A servo motor's encoder needs a sealed cover that also carries its cable socket. Positions are from the joint with the motor's rear shield, rearward positive.
- Shield: spigot 83.92 in diameter and 5 long, with a sealing ring; M4 threads at the corners of 84 x 60, 8.5 deep.
- Encoder: 48 in diameter, ending at 31.3, with fifteen thin wires looping up to 9 mm behind it.
- Socket: on top, centred at 20.5, flange 39 square, M3 screws 30 apart both ways, back 26 in diameter reaching 9 below the flange. Its 2 mm rubber gasket works at 1.6.
- Stay within 65 mm of the axis on every side, socket excluded, and within 55 mm of length.
- Coolant and swarf outside. The cover comes off for service.
- 12,000 a year.

A closed cup with a flat seat on its side calls for a die casting, in A380, with a slide for the seat and the well under it. Only the mouth is turned, to 84, and the socket's threads are tapped.

The cup is 48 long with a 3.5 mm end, which leaves 13 mm behind the encoder for the wires. Its sides lean 4 degrees for release. A cheek at each side ends in two bosses that take 50 mm screws from the rear, so the cover comes off with one tool from one direction. Grooves in the cheeks save metal.

The socket's seat is 59 above the axis. A square well 24 deep opens into the cup for the wires, with a boss in each corner for a screw. A collar 1.6 high round each thread stops the socket's flange, so the gasket is always squeezed by a fifth.

The part in build123d (millimetres):

```python
"""Encoder cover."""

import functools
import math
from build123d import *

FRAME = 130
COVER_L = 48
STOCK = 0.5  # on the machined faces of castings
LEAD_IN = 0.5
DRAFT = 1
CORE_DRAFT = 2
FILLET = 1.5
COVER_D, COVER_DRAFT, COVER_BODY_L, COVER_END_D, COVER_END_T = 93, 4, 43, 82, 3.5
COVER_BORE = 84
COVER_SPIGOT_L = 5
CHEEK_DRAFT, COVER_BOSS_D = 2, 11.5
COVER_GROOVES, COVER_GROOVE_W, COVER_GROOVE_FROM = (9.5, 14.5, 19.5, 24), 2, 3
COVER_SCREWS = (84, 60)
COVER_SCREW_HOLE = 4.6
SEAT_H, SEAT_W, SEAT_CENTRE = 59, 41, 20.5
GASKET_GAP = 1.6
WELL_W, WELL_BOSS_D, SEAT_WELL_L = 34, 7.5, 24
STOP_D = 5  # collars round the socket's screws set the gasket's squeeze
SOCKET_HOLES = 30
SOCKET_TAP_DEPTH = 9
PITCH = {3: 0.5, 4: 0.7, 5: 0.8, 6: 1.0}


def tan(angle):
    return math.tan(math.radians(angle))


def corners(w, h):
    return [(w / 2, h / 2), (-w / 2, h / 2), (-w / 2, -h / 2), (w / 2, -h / 2)]


def drill_depth(d, thread_l):
    """Full-diameter depth of the hole under a blind thread."""
    return thread_l + 3 * PITCH[d]


def outline(points, plane=Plane.XZ):
    """A closed sketch through points; a third number rounds that corner."""
    with BuildSketch(plane) as sketch:
        Polygon(*[p[:2] for p in points], align=None)
        for p in points:
            if len(p) > 2:
                fillet(sketch.vertices().sort_by_distance((*p[:2], 0))[0], p[2])
    return sketch.sketch


def tapped(d, thread_l):
    """Half section of a blind tapped hole that runs from the origin toward -z."""
    core, floor = (d - PITCH[d]) / 2, drill_depth(d, thread_l)
    return outline([(0, 0), (d / 2, 0), (d / 2, -thread_l), (core, -thread_l), (core, -floor), (0, -floor - core * tan(20))])


def blind_thread(d, thread_l):
    with BuildPart() as hole:
        revolve(tapped(d, thread_l), Axis.Z)
    return hole.part


def socket_well(depth):
    """The opening under a socket, z pointing into it: a square with a screw boss in each corner."""
    with BuildPart() as well:
        with BuildSketch() as plan:
            Rectangle(WELL_W, WELL_W)
            with Locations(*corners(SOCKET_HOLES, SOCKET_HOLES)):
                Circle(WELL_BOSS_D / 2, mode=Mode.SUBTRACT)
            fillet(plan.vertices(), 1.2)
        extrude(amount=depth, taper=CORE_DRAFT)
    return well.part


def socket_stop():
    """A collar round a screw, on which the socket's flange lands."""
    with BuildPart() as stop:
        Cone(STOP_D / 2, STOP_D / 2 - 0.15, GASKET_GAP, align=(Align.CENTER, Align.CENTER, Align.MIN))
    return stop.part


def seat_plane(height, way=1):
    return Plane((0, height, SEAT_CENTRE), x_dir=(-1, 0, 0), z_dir=(0, way, 0))


@functools.cache
def cover_casting():
    rim, length = COVER_D / 2, COVER_BODY_L + STOCK
    with BuildPart() as casting:
        # a cheek at each side, which ends in two screw bosses
        with BuildSketch(Plane.XY.offset(-STOCK)):
            Rectangle(*COVER_SCREWS)
            with GridLocations(COVER_SCREWS[0], 0, 2, 1):
                SlotCenterToCenter(COVER_SCREWS[1], COVER_BOSS_D, rotation=90)
        extrude(amount=length, taper=CHEEK_DRAFT)
        # grooves in the cheeks, down to the cup
        with BuildSketch(Plane.XY.offset(COVER_GROOVE_FROM)):
            with Locations(*[(0, side * y) for y in COVER_GROOVES for side in (1, -1)]):
                Rectangle(FRAME, COVER_GROOVE_W)
        extrude(amount=length, taper=-0.8, mode=Mode.SUBTRACT)
        # cup with its raised end
        revolve(outline([
            (0, -STOCK), (rim, -STOCK), (rim - length * tan(COVER_DRAFT), COVER_BODY_L), (COVER_END_D / 2, COVER_BODY_L),
            (COVER_END_D / 2 - 1, COVER_L, FILLET), (0, COVER_L)]), Axis.Z)
        # socket seat, its back sloping
        with BuildSketch(Plane.XY.offset(-STOCK)):
            with Locations((0, SEAT_H)):
                Rectangle(SEAT_W, SEAT_H)
        tower = extrude(amount=length, taper=DRAFT, mode=Mode.PRIVATE)
        side = [(0, -STOCK), (SEAT_H, -STOCK), (SEAT_H, 2 * SEAT_CENTRE - STOCK), (COVER_END_D / 2, COVER_BODY_L), (0, COVER_BODY_L)]
        add(tower & extrude(outline(side, Plane.YZ), SEAT_W, both=True, mode=Mode.PRIVATE))
        with Locations(seat_plane(SEAT_H)), Locations(*corners(SOCKET_HOLES, SOCKET_HOLES)):
            add(socket_stop())
        # room for the encoder, well for the socket, cored screw holes
        revolve(outline([
            (0, -STOCK), (COVER_BORE / 2 - 0.3, -STOCK), (COVER_BORE / 2 - 2.5, COVER_BODY_L - COVER_END_T - 1, FILLET),
            (COVER_END_D / 2 - 4.5, COVER_L - COVER_END_T, FILLET), (0, COVER_L - COVER_END_T)]), Axis.Z, mode=Mode.SUBTRACT)
        with Locations(seat_plane(SEAT_H, -1)):
            add(socket_well(SEAT_WELL_L), mode=Mode.SUBTRACT)
        with Locations((0, 0, -STOCK)), Locations(*corners(*COVER_SCREWS)):
            Cone(COVER_SCREW_HOLE / 2 + length * tan(1.4), COVER_SCREW_HOLE / 2, length, align=(Align.CENTER, Align.CENTER, Align.MIN), mode=Mode.SUBTRACT)
    return casting.part


bore = COVER_BORE / 2
with BuildPart() as cover:
    add(cover_casting())
    revolve(outline([
        (0, -1), (FRAME, -1), (FRAME, 0), (bore + LEAD_IN, 0), (bore, 1), (bore, COVER_SPIGOT_L + STOCK), (0, COVER_SPIGOT_L + STOCK)]), Axis.Z, mode=Mode.SUBTRACT)
    with Locations(seat_plane(SEAT_H + GASKET_GAP)), Locations(*corners(SOCKET_HOLES, SOCKET_HOLES)):
        add(blind_thread(3, SOCKET_TAP_DEPTH), mode=Mode.SUBTRACT)

result = cover.part
```
